Where two conveyors enter a machine, a clear guard sheet leaves a gap beneath them. This part closes that gap from behind the guard. Distances are from the roller line's centre, heights from the floor.

- The gap's sides are at -233 and +640 mm. The guard's lower edge is at 140 mm, just above a frame rail that ends at 133.5 mm.
- A cable tray under the roller line has its underside at 253 mm; the space above it stays open for cables.
- The roller line's far side is at +223 mm, and its top at 549 mm. Where the sheet passes, a sensor bracket on that side reaches out to +231 mm, between 465 and 520 mm up.
- A belt conveyor's frame begins at +189 mm, with its underside at 619 mm.
- It must come off for service with the conveyors in place.
- Temperature varies by 20 °C either way. 30 a year.

The outline follows what it must close. A low strip runs under the cable tray and stops 5 mm below it. Past the roller line the sheet rises to 614 mm, 5 mm under the belt's frame. Its edge beside the line is at +233 mm, which clears the sensor bracket by 2 mm. Because that frame overlaps the roller line, a tongue 44 mm wide reaches back over the line's edge at 560 mm and fills the slot between the two.

I use polycarbonate of 4.76 mm, as tough and clear as the guard needs, routed flat with 5 mm corners. It is 933 mm wide and laps 30 mm behind the guard at each side. Two screws in each lap hold it, so it comes away without touching the conveyors.

The sheet grows about 1.2 mm over 20 °C, or 0.6 mm at each side. Holes of 6.6 mm round M5 screws give 0.8 mm, so it neither buckles nor cracks at the holes.

CAD program (build123d, mm):

```python
"""Infeed skirt.

Here y is measured from the machine's middle, so the roller line's centre is at LINE_Y. The sheet is drawn flat as seen from outside:
its X is -y, and its Y is the height above the floor.
"""

import math
from build123d import *

PANE = 4.76
CLEAR = {3: 3.4, 4: 4.5, 5: 5.5, 6: 6.6, 8: 9.0, 10: 11.0, 12: 13.5, 16: 17.5, 20: 22.0}
SIDES = (-1, 1)
GUARD_Z = (140, 1690)
SKIRT_LAP = 30
CASE_WAY_ZS = (560, 985)
GUARD_GAP = 5
LINE_Y = -247
BELT_Y = 165
FRAME_W = 446
CROSSBAR, CROSSBAR_Z = 38.1, 234
BELT_FRAME_Z = 619


def outline(corners):
    """A face through corners (x, y) or (x, y, radius)."""
    points, runs = [Vector(c[0], c[1]) for c in corners], []
    for k, corner in enumerate(corners):
        here = points[k]
        back, on = (points[k - 1] - here).normalized(), (points[(k + 1) % len(points)] - here).normalized()
        radius = corner[2] if len(corner) > 2 else 0
        half = math.radians(back.get_angle(on)) / 2
        reach = radius / math.tan(half) if radius else 0
        crown = here + (back + on).normalized() * (radius / math.sin(half) - radius) if radius else None
        runs.append((here + back * reach, crown, here + on * reach))
    edges = []
    for (start, crown, end), following in zip(runs, runs[1:] + runs[:1]):
        if crown is not None:
            edges.append(Edge.make_three_point_arc(start, crown, end))
        if (following[0] - end).length > 1e-6:
            edges.append(Edge.make_line(end, following[0]))
    face = Face(Wire(edges))
    return face if face.normal_at().Z > 0 else -face


SKIRT_SIDES = (LINE_Y - FRAME_W / 2 - 2 * GUARD_GAP - SKIRT_LAP, BELT_Y + FRAME_W / 2 + GUARD_GAP + SKIRT_LAP)
SKIRT_TOPS = (CROSSBAR_Z + CROSSBAR / 2 - GUARD_GAP, BELT_FRAME_Z - GUARD_GAP)
SKIRT_SCREWS = [(s * SKIRT_LAP / 2 - y, z) for s, y, top in zip(SIDES, SKIRT_SIDES, SKIRT_TOPS) for z in (GUARD_Z[0] + 20, top - 20)]

(near, far), (low, high), bottom = SKIRT_SIDES, SKIRT_TOPS, GUARD_Z[0]
channel, frame = LINE_Y + FRAME_W / 2 + 2 * GUARD_GAP, BELT_Y - FRAME_W / 2
corners = [(near, bottom), (far, bottom), (far, high), (frame, high), (frame, CASE_WAY_ZS[0]), (channel, CASE_WAY_ZS[0]), (channel, low), (near, low)]
with BuildPart() as part:
    extrude(outline([(-y, z, 5) for y, z in corners]), PANE)
    with Locations(*SKIRT_SCREWS):
        Hole(CLEAR[6] / 2)

result = part.part
```
